A welding gun's drive pushes and pulls on a 20 mm pin through a spherical rod end, midway between two aluminium levers whose inner faces are 56 mm apart. The rod end's ball is 25 mm wide, with flat faces 24.5 mm across. The housing round the ball is 18 mm wide and 50 mm in diameter, and must be free to tilt a few degrees.

One part on each side has to keep the ball in the middle while a screw at the pin's end clamps the whole stack with about 10 kN. That makes 600 a year.

Half of what the ball leaves between the levers is (56 − 25) / 2 = 15.5 mm, and that is the length. The bore is 20.1 mm, so the spacer slides over the pin without holding it.

The outside diameter is the free choice. I take 32 mm, for a wall of about 6 mm and a broad foot on the soft lever: 10 kN there gives about 25 MPa. On the ball's narrow steel face the pressure is about 80 MPa, which C45 takes without hardening. The housing's sides stand 3.5 mm back from the ball's faces, so at this diameter the rod end can still tilt about 12° before it touches.

It is turned from bar, with 0.5 mm chamfers so that no burr holds the faces apart.

The part in FreeCAD (millimetres):

```python
"""Pin spacer."""

import FreeCAD as App
import Part
from FreeCAD import Vector

ARM_T = 50
INSULATOR_T = 3
LEVER_Y = ARM_T / 2 + INSULATOR_T
ROD_END_BALL_W = 25  # M20 x 1.5

length = LEVER_Y - ROD_END_BALL_W / 2
edge = 0.5

spacer = Part.makeCylinder(16, length).cut(Part.makeCylinder(10.05, length))
rims = [e for e in spacer.Edges if isinstance(e.Curve, Part.Circle)]
result = spacer.makeChamfer(edge, rims)
Part.show(result)
```
